This is the fixed body of a telescoping forearm, one a year, used indoors; measure from the slide's axis and the body's front face. Inside, a carriage 20.8 wide and 40 long, reaching 11.9 above and 9.9 below the axis with 45-degree upper corners, travels 50 mm and must not turn; a 12 mm square actuator, centred 16.7 below the axis, drives it at a fork 14.2 wide; at full reach the carriage's rear edge presses up with 25 N. In front it holds a bush of 19.5 diameter with a 22 x 2 flange and takes four M3 screws at (±12, ±8.5); it stands on a post screwed 34 below the axis at the front face, and between two posts with spacers whose ends are 24 apart, 48.5 behind and 22 below; M2 screws hold a housing over its rear, 81 behind on top and 86 on the flanks, there 1 above the axis.

The inside is a long keyed channel, fully open only at the rear, with a deep groove for the actuator. Milling that from solid would be slow, so I sinter it in PA12 with the guide upright.

The guide leaves 0.4 mm round the carriage, and its flat sides stop it turning. At 105 mm long, the sleeve has a 7 mm front wall and 98 mm of guide; carriage and stroke take 90. The walls beside and above the carriage are 4.7 mm thick, enough for blind M2 inserts, so no screw reaches the sliding face. Round the actuator they thin to 2.5 mm at the sides, 2.3 below and 2 at the lower corners, and to 1.5 where the holes for the spacers' screws cross the groove's floor.

The front wall is bored 19.7 for the bush and recessed 2 mm for its flange. A 4 mm lug reaches down to the front post, and a round boss on each side meets a spacer. All threads are brass inserts, which bear repeated use better than nylon. The flanks carry shallow flutes.

The part in build123d (millimetres):

```python
"""Spine sleeve. The origin is on the slide's axis, 33 behind the front face; y runs to the rear and z up."""

import math
from build123d import *

FIT = 0.2  # clearance round the bush: over its diameter, and a side at its flange
M3_HOLE = 3.4
M2_INSERT, M3_INSERT = (3, 3), (4, 4)  # hole and length of the heat-set inserts
POST_BACK = -33
POST_LUG_W, POST_LUG_T, POST_SCREW_Z = 11, 4, -34  # under the sleeve, screwed to the back of the front post
HEAD_SCREWS = [(x, z) for x in (-12, 12) for z in (-8.5, 8.5)]
TRUNNION_Y = 15.5
TRUNNION_Z = -22
TRUNNION_X = 12
SLEEVE = [(8.5, 17), (15.5, 10), (15.5, -10), (10, -15.5), (10, -23.5), (8, -25.5)]
SLEEVE_END, SLEEVE_WALL = 72, 7
GUIDE = [(7.8, 12.3), (10.8, 9.3), (10.8, -10.3), (7.5, -10.3), (7.5, -23.2)]
RECESS_Z = -2
HOUSING_SCREW_Y, HOUSING_SCREW_SEAT, HOUSING_TOP_SEAT = 53, 17.5, 19
BUSH_OD = 19.5
BUSH_FLANGE = 22
BUSH_FLANGE_T = 2


def heading(a, b):
    return math.degrees(math.atan2(b[1] - a[1], b[0] - a[0]))


def across(y):
    """The plane square to the forearm at y, drawn in (x, z); its normal points to the hand."""
    return Plane.XZ.offset(-y)


def both_sides(half, grow=0):
    """The whole section from its right half."""
    with BuildSketch() as section:
        Polygon(*[(-x, z) for x, z in half], *reversed(half), align=None)
        if grow:
            offset(amount=grow, kind=Kind.INTERSECTION)
    return section.sketch


def bar(points, radius):
    """Adds a round-ended bar along the points to the sketch."""
    for a, b in zip(points, points[1:]):
        with Locations(Location(((a[0] + b[0]) / 2, (a[1] + b[1]) / 2), heading(a, b))):
            SlotCenterToCenter(math.dist(a, b), 2 * radius)


def discs(points, diameter, mode=Mode.ADD):
    with Locations(*points):
        Circle(diameter / 2, mode=mode)


def holes(points, diameter):
    discs(points, diameter, Mode.SUBTRACT)


def bore(places, diameter, depth):
    """Holes that run down from each place, against its z."""
    with Locations(*places):
        Cylinder(diameter / 2, depth, align=(Align.CENTER, Align.CENTER, Align.MAX), mode=Mode.SUBTRACT)


def facing(at, normal):
    return Plane(at, z_dir=normal).location


def insert_seats(places, size):
    bore(places, size[0], size[1] + 1)


UP = (0, 0, 1)
FORE = (0, -1, 0)
HANGING = (Align.CENTER, Align.CENTER, Align.MAX)
TRUNNIONS = [facing((side * TRUNNION_X, TRUNNION_Y, TRUNNION_Z), (side, 0, 0)) for side in (-1, 1)]
HOUSING_SCREWS = [facing((0, HOUSING_SCREW_Y - 5, HOUSING_TOP_SEAT), UP), *(facing((side * HOUSING_SCREW_SEAT, HOUSING_SCREW_Y, RECESS_Z + 3), (side, 0, 0)) for side in (-1, 1))]
HOUSING_INSERTS = [place * Pos(0, 0, SLEEVE[0][1] - HOUSING_TOP_SEAT) for place in HOUSING_SCREWS]  # in blind holes: nothing reaches the guide

with BuildPart() as sleeve:
    extrude(across(POST_BACK) * both_sides(SLEEVE), POST_BACK - SLEEVE_END)
    with BuildSketch(across(POST_BACK)):  # lug for the front post's screw
        bar([(0, POST_SCREW_Z), (0, SLEEVE[-1][1])], POST_LUG_W / 2)
        holes([(0, POST_SCREW_Z)], M3_HOLE)
    extrude(amount=-POST_LUG_T)
    with Locations(*TRUNNIONS):
        Cylinder(4.2, 4, align=HANGING)
    extrude(across(SLEEVE_END) * both_sides(GUIDE), SLEEVE_END - POST_BACK - SLEEVE_WALL, mode=Mode.SUBTRACT)
    with BuildSketch(Plane.YZ.offset(SLEEVE[1][0]), Plane.YZ.offset(-SLEEVE[1][0])):  # pointed flutes in the flanks
        with BuildLine():
            Polyline((-30, -3), (-30, 4), (-20, 4))
            ThreePointArc((-20, 4), (-17.5, 2), (-19, -0.5))
            Line((-19, -0.5), (-30, -3))
        make_face()
        with Locations((-16, -7)):
            SlotOverall(26, 2.4)
    extrude(amount=0.8, both=True, mode=Mode.SUBTRACT)
    front = facing((0, POST_BACK, 0), FORE)
    bore([front], BUSH_OD + FIT, SLEEVE_WALL)
    bore([front], BUSH_FLANGE + 2 * FIT, BUSH_FLANGE_T)
    insert_seats([facing((x, POST_BACK, z), FORE) for x, z in HEAD_SCREWS], M3_INSERT)
    bore(TRUNNIONS, M3_INSERT[0], TRUNNION_X)
    insert_seats(HOUSING_INSERTS, M2_INSERT)

result = sleeve.part
```
